- A steering tie rod consists of two flat steel bars, one above the other. This piece joins them between their eyes.
- Bars: 10 mm thick, 26 mm wide at the waist, with 21 mm of clear space between them.
- The eyes lie 220 mm apart, and are reamed through both bars in one pass. The bars must stay parallel and in line.
- Other links swing between the bars near the eyes. A stretch 80 mm long stays free along the middle of the bars; at full lock the steered lug, 20 mm thick, reaches in from one side to 9.7 mm from their centre line.
- The rod pushes with up to 24 kN, half in each bar.
- Stones and mud; the outside gets painted.
- Four pieces a year.

Buckling isn't the concern: a 26 × 10 mm bar of 220 mm length in S355 stands about 50 kN, against the 12 kN that it carries. (Euler's formula gives 93 kN, but at that load the steel yields too, and no bar is quite straight.) The web's task is to hold the bars in line while their eyes are reamed, and later against stones.

A small block of S355 plate is enough, laser-cut and welded to both bars. Its 21 mm height is the space between them, so it also serves as the gauge when the rod is tacked together.

It is 60 mm long, which resists skewing and stays within the free 80 mm. At 10 mm thickness it leaves 8 mm of bar on either side, where a fillet weld fits without reaching the bar's edge. Its legs must stay at 4 mm, since the steered lug passes 4.7 mm from the web at full lock and would strike a thicker weld.

The part in CadQuery (millimetres):

```python
"""Tie web."""

import cadquery as cq

EYE_W = 20
EYE_PLAY = 0.5
LINK_T = 10

result = cq.Workplane("XY").box(60, EYE_W + 2 * EYE_PLAY, LINK_T, centered=(True, True, False))
```
